Between motor and wheel of a mower's drive we need the double gear that makes the last reduction. It turns on a fixed 6 mm steel pin. Heights in mm run along the pin from the post that carries it; the far support begins at 20.5.

- It drives the axle's gear: 61 teeth, module 1.5, profile shift -0.3, 55.6 away, at heights 9 to 20. That one must turn 4.69 times slower.
- It is driven by a pinion of 12 teeth, module 1.25, shift +0.3, 38.85 away, whose teeth end at height 7.8. That one turns 4.17 times faster.
- With the wheel jammed it carries 4.7 N m; normally it turns at 180 rpm.
- Pressure angle 20 degrees, grease for life, both directions.
- An oiled bronze bush, 6 x 8 x 16, is available.

20,000 a year.

The ratios fix the teeth: 50 of module 1.25 on the driven side and 13 of module 1.5 on the driving side. The small gear stands directly against the large one, with no room for a hob to run out. Pressing from powder forms both at once, and the part is then sintered and hardened.

The large gear is 8 mm wide. The pinion runs on to an overall length of 20 mm, so its free 12 mm cover the whole width of the axle's gear. A shift of +0.3 thickens the roots of its few teeth.

When the wheel jams, both tooth forces push the same way, 481 + 150 N, about 640 N with the radial parts. On the 6 x 16 mm bush that is 6.7 MPa. The bush is pressed into an 8 mm seat from the pinion's end, against a shoulder. Over 4 mm of steel remain between the seat and the tooth roots.

CAD program (CadQuery, mm):

```python
"""Second gear. z = 0 is the large gear's free face, at height 0.2 on the pin; the three GEAR_Z values count from 16 mm below the post's end."""

import math
import cadquery as cq

SIDES = (-1, 1)
STAGES = [(1.5, 13, 61), (1.25, 12, 50), (0.8, 15, 70)]
SHIFT = 0.3
FIRST_GEAR_Z = 7.5
SECOND_GEAR_Z = 16.2
FINAL_GEAR_Z = 25


def teeth(module, count, shift, phase=0):
    """The outline of an involute spur gear, 20 degrees, with a tooth at phase."""
    pitch, angle = module * count / 2, math.radians(20)
    base, tip, root = pitch * math.cos(angle), pitch + module * (1 + shift), pitch - module * (1.25 - shift)
    involute = lambda a: math.tan(a) - a
    half = lambda r: (math.pi / 2 + 2 * shift * math.tan(angle) - 0.08) / count + involute(angle) - involute(math.acos(min(base / r, 1)))
    spot = lambda r, a: (r * math.cos(a), r * math.sin(a))
    step, knee = 2 * math.pi / count, max(base, root + 0.25 * module)
    foot = half(knee) + 0.1 * module / root
    outline = cq.Workplane("XY").moveTo(*spot(root, math.radians(phase) - foot))
    for at in (math.radians(phase) + k * step for k in range(count)):
        rise, fall = [[spot(r, at + s * half(r)) for r in (knee, (knee + tip) / 2, tip)] for s in SIDES]
        outline = (
            outline.lineTo(*rise[0])
            .threePointArc(rise[1], rise[2])
            .lineTo(*fall[2])
            .threePointArc(fall[1], fall[0])
            .lineTo(*spot(root, at + foot))
            .lineTo(*spot(root, at + step - foot))
        )
    return outline.close()


def pinion_teeth(stage):
    module, count, _ = STAGES[stage]
    return teeth(module, count, SHIFT, 0 if count % 2 else 180 / count)


def wheel_teeth(stage):
    module, _, count = STAGES[stage]
    return teeth(module, count, -SHIFT)


GEAR_PINS, GEAR_W = (6, 6), 8
BUSH_SEAT = 8
BUSH_LENGTHS = (16, 12)
FINAL_GEAR_W = 11
CLUSTER_LENGTHS = (FINAL_GEAR_Z + FINAL_GEAR_W + 0.2 - SECOND_GEAR_Z, SECOND_GEAR_Z + GEAR_W - 0.4 - FIRST_GEAR_Z)
stage = 0

length = CLUSTER_LENGTHS[stage]
gear = (
    wheel_teeth(stage + 1).extrude(GEAR_W)
    .union(pinion_teeth(stage).extrude(length))
    .faces(">Z").workplane(origin=(0, 0, 0))
    .cboreHole(GEAR_PINS[stage] + 0.6, BUSH_SEAT, BUSH_LENGTHS[stage])
)

# lead-in at the mouth of the bush seat
result = gear.edges(cq.selectors.BoxSelector((-1, -1, length - 0.1), (1, 1, length + 0.1))).chamfer(0.4)
```
